- Warms one column of eight wells in a plastic plate from below, to 105 °C in five minutes from cold.
- Wells: round bottoms of 4 radius at 9 pitch. The next column, 9 away, may have a heater of its own. The plate's skirt leaves 75 along the column.
- Datum: the lowest point of the wells. A rubber seal grips the heater all round, between 5.2 and 5.7 below it. The heater floats up by 1 when the plate is out.
- It houses a cartridge heater 5 x 70 of 20 W, a temperature probe 3 x 12 and a thermal cut-out 4 x 12. All leads leave at the rear, below the seal.
- A carrier underneath holds it with two M3 screws, 18 either side of the middle.
- Spilled reagent and ethanol reach its top.
- 2,400 a year.

Eight wells need even heat from something narrower than the 9 mm pitch. Aluminium 6061-T6 spreads the heat well. I saw the strip from bar, machine the cups and bores, then tumble and anodise it.

It is 7.5 wide, which leaves 1.5 to a neighbour, and 74 long to fit the skirt. Eight spherical cups of 4 radius, 3.5 deep, match the well bottoms. They break slightly through the long sides, since they are wider than the strip.

The cartridge bore, 5.1 across, runs right through under all eight cups, with 1.2 of wall on each side. The probe sits above it, between cartridge and wells, and the cut-out below. That stack makes the strip 34 high and keeps every lead under the seal, even when it floats up. The bores are 0.1 over size for thermal cement.

Strip and cartridge hold about 43 J/K, so 85 K takes 43 x 85 / 20 = 183 s before losses and what the filled wells take up.

The part in CadQuery (millimetres):

```python
"""Heater strip. Heights count up from its underside, which puts the lowest point of the wells at 30.5; the rear is at +Y."""

import cadquery as cq


def row(count, pitch, middle=0):
    return [middle + (k - (count - 1) / 2) * pitch for k in range(count)]


PITCH = 9
WELL_Y = row(8, PITCH)
CUP_R = 4
CUP_DEPTH = 3.5
HEATER_W, HEATER_L, HEATER_H = 7.5, 74, 34  # within the 111 x 75 of an SBS skirt
THERMISTOR, CARTRIDGE, CUTOUT = (3, 12, 20.5), (5, 70, 14), (4, 12, 6)  # diameter, length, height in the strip
HEATER_SCREWS = row(2, 36)


strip = cq.Workplane("XY").box(HEATER_W, HEATER_L, HEATER_H, centered=(True, True, False))

cups = (
    cq.Workplane("XY", origin=(0, 0, HEATER_H - CUP_DEPTH + CUP_R))
    .pushPoints([(0, y) for y in WELL_Y])
    .sphere(CUP_R)
)
strip = strip.cut(cups)

for d, length, z in (THERMISTOR, (CARTRIDGE[0], HEATER_L, CARTRIDGE[2]), CUTOUT):  # the cartridge lies under all eight cups, in a bore right through
    bore = (
        cq.Workplane("XZ", origin=(0, HEATER_L / 2, z))
        .circle((d + 0.1) / 2)  # room for thermal cement
        .extrude(length)
    )
    strip = strip.cut(bore)

screws = cq.Workplane("XY").pushPoints([(0, y) for y in HEATER_SCREWS]).circle(3 / 2).extrude(9)
strip = strip.cut(screws)

result = strip
```
